This plate is the chassis floor of a 9 kg indoor robot; weight this low steadies it. Datum: body centre, x aft, y across.
- Drive brackets below, 54 wide, centred on x −66: M4 screws at x −88.75/−43.25, y ±95/±115; 3 mm dowels at the same x, y ±105.
- Tyres' inner faces: y ±130.5.
- Castor bracket below: M4 screws, x 70/84, y ±14.
- Posts above: M4 screws, (−108,±45), (58,±98).
- M3 screws without nuts: belly (−94,±27), (28,±96), (84,±52); battery tray (−5,±71), (35,±71); resistors (−3.15,79.1), (15.15,98.9), (−3.15,−98.9), (15.15,−79.1).
- Board supports, 4.2 mm: 99×81 about (57,0); 61×91 about (−60,0).
- Grommets: 12 mm at (−88,±64), (−24,±105); 18 mm at (63,±64). Motor leads rise at (−111,±11).
- Room: radius 135, open to the tyres for x −98 to −25.
- Someone may lean on the robot with 200 N.
- 40 a year.

Nearly everything bolts to this part, so it stays one flat sheet that a laser can cut without tooling.

Weight is welcome here, so I use S235 steel, 3 mm thick and zinc-plated. An M3 thread gets six pitches in that thickness, which spares nuts that nobody could reach later. The threads and round dowel holes are drilled in a jig; the threads are then tapped and the dowel holes reamed, since a drill alone does not hold 3.03 mm.

The outline is a circle of 132 mm radius, cut off at y = ±122. That leaves 8.5 mm to the tyres. Over the drives it grows ears 58 mm wide, which cover the brackets' 54 mm width; the plain circle would leave their front outer screws without metal.

Each drive has one close dowel hole, 3.03 mm, and one slot, 5 x 3.2 mm. The hole fixes the position and the slot the angle, without fighting over the pitch. The motor leads share a 16 x 36 mm window with 6 mm corners, which edge trim can follow.

The part in FreeCAD (millimetres):

```python
"""Base plate."""

import math

import FreeCAD as App
import Part
from FreeCAD import Vector

M4_CLEAR = 4.5
AXLE_X = -66
DRIVE_Y = 87
BRACKET_W = 54
BRACKET_SCREW_X = 22.75
BRACKET_TOP_SCREWS = (8, 28)
BRACKET_DOWEL = 18
DOWEL_D = 3
DOWEL_SLOT = 5
SLIP = 0.03
BASE_T = 3
BASE_R = 132
BASE_HALF = 122
LOWER_POSTS = ((-108, 45), (58, 98))
BELLY_POSTS = ((-94, 27), (28, 96), (84, 52))
BASE_WINDOW = (-111, 16, 36)
WINDOW_R = 6
SMALL_HOLES_AT, SMALL_HOLE, LARGE_HOLE_AT, LARGE_HOLE = ((-88, 64), (-24, 105)), 12, (63, 64), 18  # for cables
ARM_SCREW_X = (70, 84)
ARM_SCREW_Y = 14
BATTERY_X = 15
BRAKE_AT = (6, 89)
BRAKE_PITCH = (18.3, 19.8)
TRAY_SCREW = (20, 71)
STANDOFF_D = 4.2
BOARD_INSET = 4.5
POWER_AT, POWER_SIZE = (57, 0), (108, 90)
MOTION_AT, MOTION_SIZE = (-60, 0), (70, 100)
SIDES = (-1, 1)  # left, right


def both_sides(points):
    return [(x, side * y, *rest) for x, y, *rest in points for side in SIDES]


def corners(length, width):
    return [(i * length / 2, j * width / 2) for i in SIDES for j in SIDES]


def board_holes(size):
    return corners(size[0] - 2 * BOARD_INSET, size[1] - 2 * BOARD_INSET)


def line(start, end):
    return Part.LineSegment(Vector(*start), Vector(*end)).toShape()


def arc(start, middle, end):
    return Part.Arc(Vector(*start), Vector(*middle), Vector(*end)).toShape()


def slot(x, y, length, width):
    r = width / 2
    left, right = x - length / 2 + r, x + length / 2 - r
    outline = Part.Wire([
        line((left, y - r), (right, y - r)),
        arc((right, y - r), (right + r, y), (right, y + r)),
        line((right, y + r), (left, y + r)),
        arc((left, y + r), (left - r, y), (left, y - r)),
    ])
    return Part.Face(outline).extrude(Vector(0, 0, BASE_T))


BRAKE_HOLES = [(side * BRAKE_PITCH[0] / 2, side * BRAKE_PITCH[1] / 2) for side in SIDES]
BRAKE_THREADS = [(at[0] + x, at[1] + y) for at in both_sides([BRAKE_AT]) for x, y in BRAKE_HOLES]
DRIVE_SCREWS = both_sides([(AXLE_X + side * BRACKET_SCREW_X, DRIVE_Y + at) for side in SIDES for at in BRACKET_TOP_SCREWS])
ROUND_DOWELS, SLOT_DOWELS = (both_sides([(AXLE_X + side * BRACKET_SCREW_X, DRIVE_Y + BRACKET_DOWEL)]) for side in SIDES)
TRAY_SCREWS = corners(2 * TRAY_SCREW[0], 2 * TRAY_SCREW[1])
ARM_SCREWS = both_sides([(x, ARM_SCREW_Y) for x in ARM_SCREW_X])
TRAY_THREADS = [(BATTERY_X + x, y) for x, y in TRAY_SCREWS]
BASE_THREADS = [*both_sides(BELLY_POSTS), *TRAY_THREADS, *BRAKE_THREADS]  # M3
BASE_STANDOFFS = [(at[0] + x, at[1] + y) for at, size in ((POWER_AT, POWER_SIZE), (MOTION_AT, MOTION_SIZE)) for x, y in board_holes(size)]

# ears over the drive brackets
ear_x = AXLE_X - (BRACKET_W + 4) / 2
ear_y = math.sqrt(BASE_R**2 - ear_x**2)
ear_r = 5
ear_mid = ear_r * (1 - math.sqrt(0.5))
flat_x = math.sqrt(BASE_R**2 - BASE_HALF**2)

outline = Part.Wire([
    arc((flat_x, -BASE_HALF), (BASE_R, 0), (flat_x, BASE_HALF)),
    line((flat_x, BASE_HALF), (ear_x + ear_r, BASE_HALF)),
    arc((ear_x + ear_r, BASE_HALF), (ear_x + ear_mid, BASE_HALF - ear_mid), (ear_x, BASE_HALF - ear_r)),
    line((ear_x, BASE_HALF - ear_r), (ear_x, ear_y)),
    arc((ear_x, ear_y), (-BASE_R, 0), (ear_x, -ear_y)),
    line((ear_x, -ear_y), (ear_x, ear_r - BASE_HALF)),
    arc((ear_x, ear_r - BASE_HALF), (ear_x + ear_mid, ear_mid - BASE_HALF), (ear_x + ear_r, -BASE_HALF)),
    line((ear_x + ear_r, -BASE_HALF), (flat_x, -BASE_HALF)),
])
plate = Part.Face(outline).extrude(Vector(0, 0, BASE_T))

window_x, window_l, window_w = BASE_WINDOW
window = Part.makeBox(window_l, window_w, BASE_T, Vector(window_x - window_l / 2, -window_w / 2, 0))
window = window.makeFillet(WINDOW_R, [e for e in window.Edges if e.BoundBox.ZLength > BASE_T / 2])

cuts = [window]
for points, d in ((DRIVE_SCREWS + ARM_SCREWS + both_sides(LOWER_POSTS), M4_CLEAR), (BASE_STANDOFFS, STANDOFF_D), (BASE_THREADS, 3), (ROUND_DOWELS, DOWEL_D + SLIP),
                  (both_sides(SMALL_HOLES_AT), SMALL_HOLE), (both_sides([LARGE_HOLE_AT]), LARGE_HOLE)):
    for x, y in points:
        cuts.append(Part.makeCylinder(d / 2, BASE_T, Vector(x, y, 0)))
for x, y in SLOT_DOWELS:
    cuts.append(slot(x, y, DOWEL_SLOT, DOWEL_D + 0.2))

result = plate.cut(cuts)
Part.show(result)
```
